Inside a tracked robot's 3 mm aluminium hull wall, this part stiffens the place where a sprocket's bearing housing and its geared motor are fixed. From the sprocket's axis: the housing's 60 mm spigot passes through, its 98 mm flange lies on the wall's outer face, and its four M6 screws come from outside on a 41 mm radius, at front, rear, top and bottom. The motor's two lugs, with 7.5 mm holes, lie against the inner side at 14 mm back and 81 up, and at 81 mm forward and 14 down. The track pulls forward with up to 1.2 kN, 100 mm outside the wall, and the motor's torque peaks at 52 N m. The hull's floor is 55 mm below the axis, with a 3 mm bend radius, and its tail 60 mm behind. Make 200 a year.

The pull tilts the housing with 120 N m, which, about the flange's front edge, puts about 0.83 kN on the rear screw, the hardest-loaded. The torque adds 52 / (2 x 0.082) = 317 N at each lug. A bare 3 mm wall would flex under this. With 5 mm more behind it the two sheets are 5.6 times as stiff, by the cubes of their thickness.

It is laser-cut from 5 mm 5052, which welds to the wall. Four 8.75 mm holes take M6 clinch nuts, so the housing can be screwed on from outside with nobody holding a nut. Two 6 mm holes take pressed studs for the motor's lugs. The 61 mm bore clears the spigot.

The outline reaches only as far as it is needed: 50 mm down and back, clear of the floor's bend and the tail, and 9 mm past the studs. A slanting edge joins the two studs.

CAD program (FreeCAD, mm):

```python
"""Wall doubler, drawn lying flat. The origin is on the sprocket's axis, halfway through the plate; x points back and y up."""

import FreeCAD as App
import Part
from FreeCAD import Vector
from math import cos, radians, sin, tan


def polar(start, length, angle):
    return (start[0] + length * cos(radians(angle)), start[1] + length * sin(radians(angle)))


CLINCH_HOLE = {4: 5.4, 5: 6.4, 6: 8.75}
FLANGE_CIRCLE = 41
REGISTER = 60
RING_TURN = 135
RING_EAR = (82, 55)
RING_STUDS = [polar((0, 0), RING_EAR[0], RING_TURN + s * RING_EAR[1]) for s in (-1, 1)]
DOUBLER_T, DOUBLER_HALF, STUD_EDGE = 5, 50, 9


def outline(*points):
    """A closed outline through (u, v) or (u, v, radius)."""
    corners = [Vector(p[0], p[1], 0) for p in points]
    bends = []
    for i, p in enumerate(points):
        corner = corners[i]
        if len(p) == 2:
            bends.append([corner])
            continue
        radius = p[2]
        back = (corners[i - 1] - corner).normalize()
        ahead = (corners[(i + 1) % len(corners)] - corner).normalize()
        half_angle = back.getAngle(ahead) / 2
        reach = radius / tan(half_angle)
        middle = corner + (back + ahead).normalize() * (radius / sin(half_angle) - radius)
        bends.append([corner + back * reach, middle, corner + ahead * reach])
    edges = []
    for i, bend in enumerate(bends):
        edges.append(Part.LineSegment(bends[i - 1][-1], bend[0]).toShape())
        if len(bend) == 3:
            edges.append(Part.Arc(*bend).toShape())
    return Part.Face(Part.Wire(edges))


def make_wall_doubler():  # spreads the track's pull; its clinch nuts take the bearing housing, and its studs the geared motor
    half, edge, ((x1, z1), (x2, z2)) = DOUBLER_HALF, STUD_EDGE, RING_STUDS
    face = outline((half, -half, 6), (half, half / 2, 20), (x1 + edge, z1 + edge, 8), (x1 - edge, z1 + edge, 8), (x2 - edge, z2 + edge, 8), (x2 - edge, z2 - edge, 8),
                   (-half / 2, -half, 20))
    face.translate(Vector(0, 0, -DOUBLER_T / 2))
    plate = face.extrude(Vector(0, 0, DOUBLER_T))

    holes = [(0, 0, REGISTER / 2 + 0.5)]
    holes += [(*polar((0, 0), FLANGE_CIRCLE, angle), CLINCH_HOLE[6] / 2) for angle in (0, 90, 180, 270)]
    holes += [(x, y, 6 / 2) for x, y in RING_STUDS]
    return plate.cut([Part.makeCylinder(radius, DOUBLER_T + 2, Vector(x, y, -DOUBLER_T / 2 - 1)) for x, y, radius in holes])


result = make_wall_doubler()
Part.show(result)
```
